All power and signals enter a robot arm's pedestal through two heavy-duty sockets, and this part holds them; 300 are needed a year. It lies in a milled recess 150 mm wide, 108 high and 15 deep, with corners of 11 mm radius. Measured from the recess's centre, the floor has M5 threads at ±67.5 across and ±36 up, and a window 102 wide and 76 high. Each socket stands upright, needs an opening 35 wide and 65 high, and has a 4 mm flange with 4.5 mm holes 32 apart across and 83 apart up. Its locking levers are 57 mm wide, must not touch the other socket's, and are worked by hand. The shop air carries oil mist and dust.

The plate has to take the pull of two plugs and give the sockets' screws a thread, since there is no room for a nut behind it. I cut it by laser from 5 mm S235. An M4 thread then has 5 / 0.7 = 7 turns. The screws go 4 mm in and fill 4 / 0.7 = 5.7 of them; that depth is one diameter, which is enough in steel.

The sockets stand 64 mm apart, which leaves 7 mm between the 57 mm levers. Their openings reach 49.5 mm from the centre, inside the window's 51.

At 148 × 106 mm with 10 mm corners, the plate has 1 mm of play all round in its recess. Four 5.5 mm holes take the M5 screws. The socket threads at ±41.5 mm lie over the recess's solid floor, so M4 × 8 screws are used: they go 4 mm into the plate and don't reach that floor. The blank is tumbled to take off the laser's edge, then painted against the mist. Paint doesn't close the joint, so the plate and its M5 screws are bedded on silicone flange sealant, which keeps mist and dust out of the pedestal.

CAD program (build123d, mm):

```python
"""Connector plate."""

import math
from typing import NamedTuple
from build123d import *

class Holes(NamedTuple):
    """Holes that go down from their places. A spot is a counterbore (diameter, height) that stands on the place."""
    places: list
    d: float
    depth: float
    kind: str = "clear"  # clear, blind, tapped, tapped through, reamed
    spot: tuple = ()
    pitch: float = 0


def grid(at, xs, ys):
    return [at * Pos(x, y) for x in xs for y in ys]


PITCH = {3: 0.5, 4: 0.7, 5: 0.8, 6: 1, 8: 1.25, 10: 1.5, 12: 1.75, 16: 2}
CLEAR = {3: 3.4, 4: 4.5, 5: 5.5, 6: 6.6, 8: 9, 10: 11, 16: 18}
DRILL_POINT = 140
PLATE_SIZE, PLATE_CORNER, PLATE_THICK, PLATE_SIDES = (148, 106), 10, 5, 32  # the two sockets stand upright, side by side
SOCKET_CUT = (65, 35)
SOCKET_PITCH = (83, 32)
PLATE_POINTS = grid(Pos(0, 0, PLATE_THICK), (-67.5, 67.5), (-36, 36))
SOCKET_SEATS = [Pos(side * PLATE_SIDES, 0, PLATE_THICK) * Rot(0, 0, -90) for side in (1, -1)]  # power, signal
SOCKET_POINTS = grid(Location(), *[(-pitch / 2, pitch / 2) for pitch in SOCKET_PITCH])
SOCKET_THREADS = Holes([seat * p for seat in SOCKET_SEATS for p in SOCKET_POINTS], 4, PLATE_THICK, "tapped through")


def revolved(profile, at=Location()):
    """A solid of revolution about the place's z, from corners (r, z) or (r, z, fillet)."""
    face = Face(Wire.make_polygon([(p[0], 0, p[1]) for p in profile]))
    for r, z, radius in (p for p in profile if len(p) == 3):
        face = face.fillet_2d(radius, face.vertices().sort_by_distance((r, 0, z))[:1])
    return at * Solid.revolve(face, 360, Axis.Z)


def tap_drill(holes):
    return round(holes.d - (holes.pitch or PITCH[holes.d]) + 0.01, 1)


def drilled_depth(holes):
    """How deep the drill's full diameter goes in a blind hole."""
    return holes.depth + (2.5 * PITCH[holes.d] if holes.kind == "tapped" else 1)


def point_length(d):
    return d / 2 / math.tan(math.radians(DRILL_POINT / 2))


def drill(*sets):
    tools = []
    for holes in sets:
        r, low = holes.d / 2, -holes.depth
        mouth = [(0, holes.spot[1]), (holes.spot[0] / 2, holes.spot[1]), (holes.spot[0] / 2, 0), (r, 0)] if holes.spot else [(0, 0.2), (r, 0.2)]
        floor = [(0, low - point_length(holes.d) * (holes.kind == "blind"))]
        if holes.kind in ("tapped", "reamed"):
            core = tap_drill(holes) if holes.kind == "tapped" else holes.d - 0.2
            floor = [(core / 2, low), (core / 2, -drilled_depth(holes)), (0, -drilled_depth(holes) - point_length(core))]
        tool = revolved([*mouth, (r, low), *floor])
        tools += [place * tool for place in holes.places]
    add(tools, mode=Mode.SUBTRACT, clean=False)


with BuildPart() as plate:
    with BuildSketch():
        RectangleRounded(*PLATE_SIZE, PLATE_CORNER)
        with Locations((-PLATE_SIDES, 0), (PLATE_SIDES, 0)):
            RectangleRounded(*SOCKET_CUT, 2, rotation=90, mode=Mode.SUBTRACT)
    extrude(amount=PLATE_THICK)
    drill(Holes(PLATE_POINTS, CLEAR[5], PLATE_THICK), SOCKET_THREADS)

result = plate.part
```
